Background: a 3 V coreless motor drives a toy's wheel through one worm stage. The worm is the part to design. Distances run forward from the motor's front face.

- Motor shaft 0.8 mm across, 7 mm long, with a straight knurl 0.89 mm over its ridges from 3.4 to 6.4 mm.
- Acetal wheel: 16 straight teeth, module 0.3, 20 degrees, 5.4 mm over the tips. Its axle is square to the shaft, 5.0 mm ahead of the motor and 3.7 mm from the shaft's axis.
- One turn of the motor moves the wheel by one tooth; right-hand thread.
- A fixed wall at 8.0 mm limits the room and may catch end thrust.
- Stall torque 0.12 mN m; running speed about 5000 rpm; up to about 5 N along the shaft when a child pushes the toy; no lubrication service.
- 400,000 needed yearly.

One start of module 0.3 advances π × 0.3 = 0.94 mm a turn, one tooth of the wheel. The pitch diameter is 2.4 mm. That leaves a root of 1.65 mm and so about 0.4 mm of wall round the 0.8 mm bore, thin but sound for 0.12 mN m.

PA6 runs well against acetal and is soft enough for the shaft's knurl to bite into the plain bore, so no glue is needed. A conical mouth guides the shaft in.

The wheel's tips cross the thread's outside over 3.1 mm. A thread 5.4 mm long covers that with over 1 mm to spare at each end. It is cut 0.06 mm thinner than half the pitch, because straight teeth need more room than slanted ones.

The mould parts along the axis, so nothing has to unscrew; a side core forms the bore. A 2 mm hub at the motor's end takes the gate. The front end stops 0.3 mm short of the wall, which catches it if thrust shifts the shaft.

The model, in CadQuery:

```python
"""Worm."""

from math import pi, radians, tan
import cadquery as cq

play, lead_in = 0.1, 0.3
module = 0.3
pressure_angle = 20
thread_thinning = 0.06
worm_pitch_d, worm_length, worm_hub_d, worm_hub = 2.4, 5.4, 2, 1.2  # the hub takes the gate's scar
shaft_d = 0.8
fine = 1000  # the helix is drawn this many times larger, then scaled down, so that the turns meet closely


def slope(angle):
    return tan(radians(angle))


def make_worm():
    """One right-hand start; a ridge passes over +X halfway along.

    The thread's middle lies at z = 0, 5.0 ahead of the motor's front face, and +Z points back to the motor.
    """
    lead = pi * module
    root, tip = worm_pitch_d / 2 - 1.25 * module, worm_pitch_d / 2 + module
    turns = round(worm_length / lead / 2) + 1
    corners = ((root, -1), (tip + play, -1), (tip + play, 1), (root, 1))
    gap = cq.Wire.makePolygon(
        [
            cq.Vector(r, 0, way * (lead / 4 + thread_thinning / 2 + (r - worm_pitch_d / 2) * slope(pressure_angle)))
            for r, way in corners
        ],
        close=True,
    )
    helix = cq.Wire.makeHelix(fine * lead, fine * lead, fine * worm_pitch_d / 2).scale(1 / fine)
    groove = cq.Solid.sweep(gap, [], helix, makeSolid=True, isFrenet=True)

    worm = cq.Workplane("XY").cylinder(worm_length, tip).rotate((0, 0, 0), (0, 0, 1), 45)
    for turn in range(-turns, turns - 1):
        worm = worm.cut(groove.moved(cq.Location((0, 0, (turn + 0.5) * lead))))
    hub = cq.Workplane("XY", origin=(0, 0, worm_length / 2)).circle(worm_hub_d / 2).extrude(worm_hub)
    return worm.union(hub).cut(worm_bore())


def worm_bore():
    """The knurl of the motor's shaft bites into it; the shaft enters from +Z."""
    top = worm_length / 2 + worm_hub
    mouth_r = (shaft_d + lead_in) / 2
    mouth = cq.Solid.makeCone(mouth_r, mouth_r - lead_in * slope(35), lead_in, cq.Vector(0, 0, top), cq.Vector(0, 0, -1))
    return (
        cq.Workplane("XY", origin=(0, 0, -worm_length / 2))
        .circle(shaft_d / 2)
        .extrude(worm_length + worm_hub)
        .union(cq.Workplane(obj=mouth))
    )


result = make_worm()
```
